At the idle end of a work-turning station, a 60 mm spindle runs in a self-aligning flange bearing, and this part holds that bearing upright on the front edges of two steel side walls whose outer faces are 400 mm apart. The walls end 200 mm above the spindle's axis, where a cap is welded on, and a front plate closes the pedestal up to 200 mm below the axis. From the spindle's axis, the bearing's four M16 bolts lie on a 143 mm square; its flange is 20 mm thick and the bolts are 40 mm long. On the rear face, two insulated brush holders that take the welding current off the spindle need M6 screws at (±45, ±62.5) mm. Half of a 1 t load hangs on the bearing. The station works in weld spatter, and 40 of these parts are made a year.

Because the bearing aligns itself, its seat needn't be machined. A laser-cut plate will do, which saves a set-up on the mill.

The plate is S235, 400 mm square, so it spans the side walls and can be welded along both. At 25 mm thick it gives the M16 bolts 20 mm of thread, more than one diameter, and they don't come out behind, where the brushes sit. Half a tonne is 4.9 kN, little for four such bolts.

The central hole is 76 mm. It leaves 8 mm all round the spindle, so the spindle never rubs on the plate and can be slid in from the front.

The four M6 threads lie inside the bearing's bolt square, with about 17 mm of metal between neighbouring threads. All threads run through. Free edges are broken before painting, with a 0.5 mm chamfer on both faces. That takes in the rim of the 76 mm hole as well as the outline: the rim stays bare at the back, where hands fit the brushes, and would be sharp as cut.

The model, in CadQuery:

```python
"""Tailstock plate."""

import cadquery as cq

FLANGE = 25
EDGE_BREAK = 0.5
PEDESTAL = 400
SPINDLE = 60
SPINDLE_HOLE = SPINDLE + 16  # its rim is bare at the back, so it is broken like the outline
BEARING_UNIT = (175, 143, 20, 136, 48, 76, 68)  # UCF212: side, bolts, flange, hub, hub's height, inner ring, its height
BRUSH = (60, 50, 40)
BRUSH_SCREWS = 90

BRUSH_Y = SPINDLE / 2 + BRUSH[1] * 0.65

result = (
    cq.Workplane("XY")
    .rect(PEDESTAL, PEDESTAL)
    .circle(SPINDLE_HOLE / 2)
    .extrude(FLANGE)
    .faces("<Z or >Z")
    .edges()
    .chamfer(EDGE_BREAK)
    .faces(">Z")
    .workplane(origin=(0, 0, FLANGE))
    .rarray(BEARING_UNIT[1], BEARING_UNIT[1], 2, 2)
    .hole(16)
    .faces(">Z")
    .workplane(origin=(0, 0, FLANGE))
    .rarray(BRUSH_SCREWS, 2 * BRUSH_Y, 2, 2)
    .hole(6)
)
```
